Soft edging for the propeller guards of a 48 g indoor quadcopter, which brushes walls and furniture all the time. One piece covers the two guard rings of one side; with both sides that makes 40,000 a year, preferably of one shape.

Datum: midway between that side's two rotor axes, x outward, z = 0 at the frame's underside.
- Rotor axes at y = ±23.75. Round each runs a lip of 22.15 mm outside radius, from z = 0 to 3.
- Above the lip, at z = 3, the ring's underside offers a flat band from 23.3 to 24.8 mm radius, its outer edge.
- Between the rings a rib's outer face stands at x = 7.75, also 3 mm deep; the flat above it reaches x = 10.4.
- The craft's nose takes up everything inward of x = -20.4.
- It should cover the front and rear of the rings too, touch a wall before they do, and add almost no mass.

This is a flat strip that has to be soft and very light, so I cut it from adhesive-backed EVA foam with a steel-rule die; nothing in it needs a mould.

The foam is 3 mm thick, which fills the depth of the lip. Its inner radius is 22.2 mm, so the lip locates it with 0.05 mm to spare, and at 3 mm wide it reaches 25.2 mm. That is 0.4 mm beyond the ring: enough to meet a wall first, but only for scuffs. In a harder hit the ring itself takes over.

Between the rings the strip runs straight along the rib, from x = 7.85 to 10.85. Its ends wrap round to 39 degrees from each ring's innermost point, about 1 mm short of the nose, with 0.8 mm corner rounds. Both halves are alike, so a half turn makes the same piece fit the other side with its adhesive still up. The glue band on the rings is only 1.5 mm wide, so peeling is what I'd test first.

CAD program (CadQuery, mm):

```python
"""Bumper."""

import math
from functools import cache
import cadquery as cq

MOTOR_X, MOTOR_Y = 29, 23.75  # 75 mm diagonal
RING_R = 24.8
LIP_R = 22.15
WAIST_RIBS = (26.4, 36.3)
WAIST_RIB = 0.9
FOAM_T, FOAM_W = 3, 3
FOAM_END = 39  # degrees from the ring's innermost point
FOAM_WAIST_ROUND = 3


def sin(degrees):
    return math.sin(math.radians(degrees))


def cos(degrees):
    return math.cos(math.radians(degrees))


FOAM_WAIST_X = WAIST_RIBS[1] + WAIST_RIB / 2 + 0.1


@cache
def make_bumper():
    """One side's foam strip; its origin lies midway between that side's rotors."""
    waist, end = FOAM_WAIST_X - MOTOR_X, (-2 * RING_R * cos(FOAM_END), MOTOR_Y + 2 * RING_R * sin(FOAM_END))
    rotors = [(0, -MOTOR_Y), (0, MOTOR_Y)]

    strip = cq.Workplane("XY").moveTo(waist, 0).rect(2 * FOAM_W, MOTOR_Y).extrude(FOAM_T)
    for x, y in rotors:
        strip = strip.union(cq.Workplane("XY").moveTo(x, y).circle(LIP_R + 0.05 + FOAM_W).extrude(FOAM_T))
    strip = (
        strip.edges("|Z")
        .filter(lambda e: abs(e.Center().x - (waist + FOAM_W)) < 0.01)
        .fillet(FOAM_WAIST_ROUND / 2)
    )

    strip = strip.cut(cq.Workplane("XY").pushPoints(rotors).circle(LIP_R + 0.05).extrude(FOAM_T))
    strip = strip.cut(
        cq.Workplane("XY")
        .polyline([(waist, -MOTOR_Y), (waist, MOTOR_Y), (0, MOTOR_Y), end, (end[0], -end[1]), (0, -MOTOR_Y)])
        .close()
        .extrude(FOAM_T)
    )
    return strip.edges("|Z").filter(lambda e: e.Center().x < -RING_R / 2).fillet(0.8)


result = make_bumper()
```
